- Seals the lid of a plastic mist chamber against escaping mist, air and splashes. The liquid itself stays below the joint.
- Datum: centre of the chamber's flange.
- Flange: 208 x 182 mm, corners 26 mm; opening 176 x 150 mm, corners 16 mm.
- Ten M3 screws: x -66, 0 and 66 at y ±84; x ±97 at y ±36.
- The lid is flat, with a round stop at each screw, 5.8 mm across and 2 mm high, which lands on the flange.
- Each screw can spare about 60 N for squeezing the seal, or the thin lid bows.
- Disinfectant mist, room temperature.
- Opened only for repair. 300 a year.

The stops fix the closed gap at 2 mm. I start from 3 mm closed-cell silicone sponge, so it is squeezed by a third. That takes up unevenness in two moulded faces. It needs about 500 N in all, or 50 N a screw, which the lid can bear; solid rubber would need far more.

The ring is 207 x 181 mm outside, half a millimetre inside the flange's edge. Its opening matches the chamber's, so no ledge collects liquid.

Ten holes of 6.5 mm clear the stops. They sit toward the outside: 5.75 mm of sponge remains between each hole and the chamber, and 3.25 mm beyond it. The sealing line therefore runs unbroken inside the screws.

A flat shape in sheet sponge is cut in one stroke with a steel-rule die.

The model, in build123d:

```python
"""Lid gasket."""

from build123d import *

CUT = Mode.SUBTRACT


def four(x, y, about=(0, 0)):
    return [(about[0] + i * x, about[1] + j * y) for j in (1, -1) for i in (1, -1)]


TUB_W = 176
TUB_L = 150
TUB_Y = 31
FLANGE_W = 208
FLANGE_L = 182
FLANGE_R = 26
GASKET_T = 3
LID_STOP_D = 5.8
LID_SCREWS = [(x, TUB_Y + end * (FLANGE_L / 2 - 7)) for end in (1, -1) for x in (-66, 0, 66)] + four(FLANGE_W / 2 - 7, 36, (0, TUB_Y))


def holes(spots, d, about=(0, 0)):
    """Round holes in the sketch that is being drawn."""
    with Locations(*[(about[0] + x, about[1] + y) for x, y in spots]):
        Circle(d / 2, mode=CUT)


with BuildPart() as gasket:
    with BuildSketch():
        RectangleRounded(FLANGE_W - 1, FLANGE_L - 1, FLANGE_R - 0.5)
        RectangleRounded(TUB_W, TUB_L, 16, mode=CUT)
        holes(LID_SCREWS, LID_STOP_D + 0.7, (0, -TUB_Y))
    extrude(amount=GASKET_T)

result = gasket.part
```
